Behind the slotted belly of a talking figure sits a loudspeaker on a flat aluminium baffle. Sound from the front of its cone must reach the slots without leaking back round the edge. The datum is the baffle's front face, at the loudspeaker's centre.
- The baffle's flat face is 210 mm wide and 196 mm high. Its sound hole is 94 mm across; four nuts, 8 mm across and 2 mm high, stand at x and y = ±41 mm.
- It has four 3.4 mm holes at x = ±30, y = ±84 mm.
- The belly is lowered over it in assembly. Its inner face is then 16 mm ahead at the middle and curves back to both sides at a radius of 996 mm.
- Its slots lie within x = ±66 mm and from y = -75 to +72 mm.
- An 8 mm foam frame goes between this part and the belly, to be squeezed by about a third.
- The foam's pressure is the only load. Two a year.

Foam alone would have to fill 16 mm and would buckle sideways as the belly slides over it. A rigid frame takes up most of that gap and leaves the foam only the last part.

At the middle the frame is 10.5 mm deep, so the foam is squeezed from 8 to 5.5 mm. The front face is curved at 990 mm radius and falls to 7.3 mm at the sides, which keeps the squeeze even across the width. That curve makes it a printed part at two a year; PA12 also takes screws well.

The inside is 142 x 160 mm and clears every slot by at least 4 mm, as well as the four nuts. The wall is 8 mm thick, more than strength needs, to give the foam a wide seat. In the top and bottom walls, 2.3 mm holes take 2.9 mm tapping screws from behind the baffle, so no nuts are needed inside.

The part in build123d (millimetres):

```python
"""Speaker duct. Leads the front of the cone to the belly's slots; the figure's hollow body is the loudspeaker's box."""

from build123d import *

DUCT_W, DUCT_H, DUCT_R, DUCT_WALL, DUCT_DEEP, DUCT_BOW = 158, 176, 16, 8, 10.5, 990  # round all the slots


def corners_of(at, width, depth):
    return [(at[0] + i * width / 2, at[1] + j * depth / 2) for i in (-1, 1) for j in (-1, 1)]


DUCT_SCREWS = corners_of((0, 0), 60, DUCT_H - DUCT_WALL)


def duct_outline():
    with BuildSketch() as outline:
        RectangleRounded(DUCT_W, DUCT_H, DUCT_R)
        RectangleRounded(DUCT_W - 2 * DUCT_WALL, DUCT_H - 2 * DUCT_WALL, DUCT_R - DUCT_WALL, mode=Mode.SUBTRACT)
    return outline.sketch


with BuildPart() as duct:
    extrude(duct_outline(), amount=DUCT_DEEP + 1)
    with BuildSketch(Plane.XZ), Locations((0, DUCT_DEEP - DUCT_BOW)):
        Circle(DUCT_BOW)
    extrude(amount=DUCT_H, both=True, mode=Mode.INTERSECT)
    with Locations(*DUCT_SCREWS):  # for 2.9 tapping screws
        Hole(1.15)

result = duct.part
```
